We need the middle gear of a small greased gear train, 20,000 a year. It turns freely on a 2 mm steel shaft at up to 800 rpm.

A 9-tooth nylon pinion drives it, and it must turn four times slower than that pinion. It drives a 30-tooth nylon wheel at half its own speed. Both mates run on one parallel axis 11.2 mm away, with module 0.5 and 20° teeth. The pinion is shifted by +0.3 module and the wheel by −0.15.

Along the shaft, from the gearbox's middle, the pinion's teeth run from −3.05 to 1.9 mm and the wheel's from 3.3 to 4.8 mm. The wheel's hub, 4.2 mm across, starts at 2.0 mm. Neighbours on our shaft leave −1.3 to 5.3 mm; the lower one rubs with a 4 mm face. With the drive stalled, the gear passes on about 25 mN m.

The speeds ask for 36 teeth on the input and 15 on the output. Both pairs then sum to 45 teeth, or 11.25 mm at module 0.5, which suits the 11.2 mm axes with the shafts' play. Shifts of −0.3 and +0.15 cancel those of the mates.

Acetal runs well against nylon and on steel, and both toothed parts come from one moulding. The 36-tooth wheel is 2.6 mm wide and stops 0.6 mm short of the other gear's hub. The pinion runs on to 5.1 mm, past both sides of the 30-tooth wheel. That leaves 0.3 mm of end play.

The stall load is 25/3.75 = 6.7 N on a 1.5 mm face, about 30 MPa at a form factor of 0.3; acetal holds that.

The bore is 2.15 mm, to run free. The gate sits in a 0.35 mm dimple, 4.2 mm from the axis, so its pip can't touch the neighbour's rubbing face.

The part in CadQuery (millimetres):

```python
"""Second gear."""

from math import acos, cos, pi, radians, sin, tan
import cadquery as cq

PIN_D = 2
BORE_PLAY = 0.15
MODULE, PRESSURE_ANGLE, DEDENDUM, BACKLASH = 0.5, 20, 1.35, 0.08
SECOND_TEETH = 36
SMALL_TEETH = 15
SHIFT = {SECOND_TEETH: -0.3, SMALL_TEETH: 0.15}
ADDENDUM = {SECOND_TEETH: 1.1, SMALL_TEETH: 1.1}  # long teeth stay in mesh when the load takes up the play
GATE_R = 4.2
DIMPLE_D = 1.8
DIMPLE_DEPTH = 0.35
SECOND_Z = (-1.2, 1.4, 5.1)  # wheel's back, wheel's face, pinion's end


def half_tooth(teeth, r):
    """Half the angle that an involute tooth takes up at radius r."""
    alpha, pitch = radians(PRESSURE_ANGLE), MODULE * teeth / 2
    thickness = MODULE * (pi / 2 + 2 * SHIFT[teeth] * tan(alpha)) - BACKLASH / 2
    roll = acos(min(pitch * cos(alpha) / r, 1))
    return thickness / (2 * pitch) + tan(alpha) - alpha - tan(roll) + roll


def toothed(teeth, z0, z1):
    """A spur gear from z0 to z1, with a tooth on +x."""
    pitch = MODULE * teeth / 2
    tip, root = pitch + MODULE * (SHIFT[teeth] + ADDENDUM[teeth]), pitch + MODULE * (SHIFT[teeth] - DEDENDUM)
    foot = pitch * cos(radians(PRESSURE_ANGLE))
    middle = (foot + tip) / 2

    def flank(r, side, tooth):
        angle = 2 * pi * tooth / teeth + side * half_tooth(teeth, r)
        return r * cos(angle), r * sin(angle)

    outline = cq.Workplane("XY", origin=(0, 0, z0)).moveTo(*flank(root, -1, 0))
    for k in range(teeth):
        if k > 0:
            outline = outline.lineTo(*flank(root, -1, k))
        outline = (
            outline.lineTo(*flank(foot, -1, k))
            .threePointArc(flank(middle, -1, k), flank(tip, -1, k))
            .lineTo(*flank(tip, 1, k))
            .threePointArc(flank(middle, 1, k), flank(foot, 1, k))
            .lineTo(*flank(root, 1, k))
        )
    return outline.close().extrude(z1 - z0)


def gate_dimple(back):
    """Sunk in the back of a wheel's web, so that the gate's pip stays under that face."""
    floor_r = DIMPLE_D / 2 - DIMPLE_DEPTH * tan(radians(30))
    return cq.Workplane(obj=cq.Solid.makeCone(DIMPLE_D / 2, floor_r, DIMPLE_DEPTH, cq.Vector(GATE_R, 0, back)))


back, face, end = SECOND_Z
result = (
    toothed(SECOND_TEETH, back, face)
    .union(toothed(SMALL_TEETH, face, end))
    .faces(">Z")
    .workplane(origin=(0, 0, 0))
    .hole(PIN_D + BORE_PLAY)
    .cut(gate_dimple(back))
)
```
